Bottom of a toy's hand controller, 50,000 a year. Datum: lever axis, underside; x toward the buttons, z up, mm.

- Case, open below: inside radius 18.3, square end at x 60. Its bosses at x 54, y ±12.5 have 1.75 holes and end at z 6.5. Stays 0.8 thick end there too and back the board from above against the grip: one at x 33, y 0, 10 long in y, and two at x 0, y ±16.5, 4 long in y.
- Circuit board: 1 thick, underside at z 5.5, holes 2.4 under those bosses, 6.3 on the axis and 5.6 at x 43.5. Contact leaves hang below it at y ±12, x 13 to 39, down to z 3.4. Buttons press at x 33.
- Lever: bore 5.9 at z 18.4, widening downward.
- Cap: sits on the case at z 18.4, 4 high, 3.2 hole; this part must hold it down.
- Slider detent: 3 mm ball at x 43.5, z 8.0, pushed up by a spring 2.9 across and 6 long.
- Cable: 4.4 across, centre z 4.5, entering at x -20 by a notch open below. A bar with 2.4 holes 11 apart clamps it at x -14.4.
- Grip: 30 N.

This part locates nearly everything inside, so I mould it in impact polystyrene as a 1.5 mm floor with posts.

The lever's pivot is a post 5.7 mm across at its top, widening downward like the lever's bore. It stands on an 8 mm seat that carries the board. A 2.3 mm hole in it takes a tapping screw through the cap, so one screw pulls cap, case and base together at the round end. At the square end two 7.2 mm posts carry the board, and recessed screws pass up through them into the case's bosses.

A 10 mm rib at x = 33 holds the board between the two leaves, where the buttons press.

The detent's tube rises through the board to z = 8.2 and guides ball and spring. Two posts and a saddle take the cable clamp. They leave 3.8 mm for the 4.4 mm cable, so it is squeezed by 0.6 mm. A small tongue closes the case's notch under the cable.

CAD program (CadQuery, mm):

```python
"""Controller base."""

import math
import cadquery as cq

SIDES = (1, -1)  # left, right
RIB_DRAFT, PILOT_DRAFT = 0.6, 0.75
PLAY = 0.2  # of a moulded running fit
LONG_SCREW = (2.9, 13)
SMALL_SCREW = (2.2, 6.5)
BIG_PILOT = 2.3
SMALL_PILOT, SMALL_CLEAR, SMALL_BOSS = 1.75, 2.4, 4.6
RIB = 1.2
CABLE_D = 4.4
CLAMP_SPAN = 11
CLAMP_THICK = 2
CLAMP_SQUEEZE = 0.6
CASE_END = 61.5
CASE_R = 19.8
CASE_WALL = 1.5
CASE_CORNER = 2.5
TURRET_TOP = 18.4
COVER_HIGH = 4
BUTTON_X = 33
SLIDER_X = 48
SLIDER_TRAVEL = 4
BOARD_Z = 5.5
BOARD_SCREWS = [(54, 12.5), (54, -12.5)]
BOARD_RIB = 10
PIVOT_D, PIVOT_SEAT, POST_D, POST_BORE, POST_SEAT = 6, 8, 7.2, 4.8, 1.2
REMOTE_CABLE_Z, REMOTE_CLAMP_X = 4.5, -14.4
BALL_D = 3
BALL_BORE = 3.15
BALL_TUBE = 5.2
DETENT_D = 2.9
DETENT_WIRE = 0.35
DETENT_FITTED = 6
BALL_PERCH = math.sqrt((BALL_D / 2) ** 2 - (DETENT_D / 2 - DETENT_WIRE) ** 2)  # from the spring's end to the ball's centre
CAM_X = -2.5
TUBE_FLOOR = 1
SLIDER_BALL_X, SLIDER_BALL_Z = SLIDER_X + CAM_X - SLIDER_TRAVEL / 2, TUBE_FLOOR + DETENT_FITTED + BALL_PERCH


def tan(degrees):
    return math.tan(math.radians(degrees))


def turned(*corners):
    """A body of revolution about Z through (radius, z) corners."""
    return cq.Workplane("XZ").polyline(corners).close().revolve(360, (0, 0), (0, 1))


def post(d, tip, root, at=(0, 0), draft=RIB_DRAFT):
    """A round boss or core pin along Z: d across at its tip, growing by its draft toward its root."""
    body = turned((0, tip), (d / 2, tip), (d / 2 + abs(root - tip) * tan(draft), root), (0, root))
    return body.translate((*at, 0))


def pilot(d, floor, mouth, at=(0, 0)):
    """The cored hole for a tapping screw: d across where the thread grips."""
    return post(d - 2 * (abs(mouth - floor) - 3) * tan(PILOT_DRAFT), floor, mouth, at, PILOT_DRAFT)


def rib(length, thick, tip, root, at=(0, 0), turn=0, draft=RIB_DRAFT):
    """A moulded rib along X, length by thick at its tip, growing by its draft toward its root."""
    grown = 2 * abs(root - tip) * tan(draft)
    return (
        cq.Workplane("XY", origin=(0, 0, tip))
        .rect(length, thick)
        .workplane(offset=root - tip)
        .rect(length + grown, thick + grown)
        .loft(ruled=True)
        .rotate((0, 0, 0), (0, 0, 1), turn)
        .translate((*at, 0))
    )


def clamp_seat(x, cable_z, root):
    """Two posts and the saddle between them, for a cable clamp."""
    top = cable_z + CABLE_D / 2 - CLAMP_SQUEEZE
    seat = rib(CLAMP_SPAN, 1.4, cable_z - CABLE_D / 2, root, (x, 0), 90)
    for side in SIDES:
        seat = seat.union(post(SMALL_BOSS, top, root, (x, side * CLAMP_SPAN / 2)))
    return seat


def case_outline(inset):
    r, end, corner = CASE_R - inset, CASE_END - inset, CASE_CORNER - inset / 2
    return (
        cq.Workplane("XY")
        .moveTo(0, -r)
        .lineTo(end - corner, -r)
        .tangentArcPoint((end, corner - r), relative=False)
        .lineTo(end, r - corner)
        .tangentArcPoint((end - corner, r), relative=False)
        .lineTo(0, r)
        .threePointArc((-r, 0), (0, -r))
        .close()
    )


clamp_top = REMOTE_CABLE_Z + CABLE_D / 2 - CLAMP_SQUEEZE
base = (
    case_outline(CASE_WALL + 0.15)
    .extrude(CASE_WALL, taper=1.5)
    # a tongue closes the cable's notch
    .union(rib(2, CABLE_D - 0.1, REMOTE_CABLE_Z - CABLE_D / 2, 0, (CASE_WALL - CASE_R - 0.3, 0)))
    .union(clamp_seat(REMOTE_CLAMP_X, REMOTE_CABLE_Z, CASE_WALL))
    .union(post(PIVOT_SEAT, BOARD_Z, CASE_WALL))
    .union(post(PIVOT_D - 0.3, TURRET_TOP, BOARD_Z, draft=PILOT_DRAFT))
    .cut(post(3.2, TURRET_TOP + COVER_HIGH - LONG_SCREW[1] - 2, 0, draft=4))
    .cut(pilot(BIG_PILOT, TURRET_TOP + COVER_HIGH - LONG_SCREW[1] - 0.6, TURRET_TOP))
    .union(rib(RIB, BOARD_RIB, BOARD_Z, CASE_WALL, (BUTTON_X, 0)))
    # the slider's detent
    .union(post(BALL_TUBE, SLIDER_BALL_Z + PLAY, CASE_WALL, (SLIDER_BALL_X, 0)))
    .cut(post(BALL_BORE - 0.1, TUBE_FLOOR, SLIDER_BALL_Z + PLAY, (SLIDER_BALL_X, 0)))
)
for at in BOARD_SCREWS:
    base = (
        base.union(post(POST_D, BOARD_Z, CASE_WALL, at))
        .cut(post(POST_BORE, BOARD_Z - POST_SEAT, 0, at))
        .cut(post(SMALL_CLEAR, BOARD_Z, 0, at, 0))
    )
for side in SIDES:
    base = base.cut(
        pilot(SMALL_PILOT, clamp_top + CLAMP_THICK - SMALL_SCREW[1] - 0.6, clamp_top, (REMOTE_CLAMP_X, side * CLAMP_SPAN / 2))
    )

result = base
```
